On a spraying drone this part joins a folding rotor arm to the body and lets the arm's wires and plugs (15.5 × 8 mm, 17.5 mm across the corners) through; 6,000 are needed a year, and they get wet with pesticide. Measured outward from the aircraft's centre, the body's two halves grip it in a 40 mm round seat from 66 to 148 mm, with 7.9 mm pegs, round M4 bolts that cross it, entering 2.5 mm deep from above and below at 95 and 130 mm, and an O-ring seals round it at 140.5 mm; nothing may stand into the round well inside 66 mm. The hinge has a 36.7 mm plug that enters from the outer end, reaching from 176 mm to a shoulder at 212 mm, with M4 threads above and below at 186 and 202 mm, and the rotor lifts with up to 110 N at 702 mm.

The seat, the O-ring and the hinge's plug all want a plain round part, so I saw it from 40 × 1.5 mm tube, 146 mm long, to run from the well's edge to the hinge's shoulder. The 37 mm bore leaves 0.15 mm all round the plug for adhesive, and lets the wires' plugs pass beside the bolts.

The pegs fix the arm's roll, so their 8 mm holes are reamed through both walls; the four hinge screws get 4.5 mm clearance holes. The hardest-worked section is at the outer peg holes: 110 N × 572 mm = 63 N m. With the holes taken out, the section modulus is about 1,260 mm³, which gives 50 MPa. Even three times that at a hole's edge stays well under the 276 MPa yield of 6061-T6. Anodising protects the tube from the spray and gives the O-ring a hard surface.

The model, in build123d:

```python
"""Root tube."""

import math
from functools import cache
from build123d import *

CLEAR = {3: 3.4, 4: 4.5, 5: 5.5}  # clearance holes by thread
WELL_R = 66
ROOT_BOLTS = (95, 130)
ROOT_PEG_HOLE = 8
ROOT_D, ROOT_WALL, ROOT_END = 40, 1.5, 212
SPIGOT_BOLTS = (186, 202)
BASE = (Align.CENTER, Align.CENTER, Align.MIN)
CUT = Mode.SUBTRACT


def rod(d, start, end, mode=Mode.ADD, draft=0):
    """A round boss or hole from one point to another; with draft it narrows toward its end."""
    way = Vector(end) - Vector(start)
    with Locations(Plane(start, z_dir=way)):
        if draft:
            Cone(d / 2, d / 2 - way.length * math.tan(math.radians(draft)), way.length, align=BASE, mode=mode)
        else:
            Cylinder(d / 2, way.length, align=BASE, mode=mode)


def posts(d, spots, z0, z1, mode=Mode.ADD, draft=0):
    """Upright bosses or holes at the given (x, y)."""
    with Locations(*spots):
        rod(d, (0, 0, z0), (0, 0, z1), mode, draft)


ROOT_HOLES = [(x, ROOT_PEG_HOLE) for x in ROOT_BOLTS] + [(x, CLEAR[4]) for x in SPIGOT_BOLTS]


@cache
def make_root_tube():
    with BuildPart() as root:
        rod(ROOT_D, (WELL_R, 0, 0), (ROOT_END, 0, 0))
        rod(ROOT_D - 2 * ROOT_WALL, (WELL_R, 0, 0), (ROOT_END, 0, 0), CUT)
        for x, d in ROOT_HOLES:
            posts(d, [(x, 0)], -ROOT_D, ROOT_D, CUT)
    return root.part


result = make_root_tube()
```
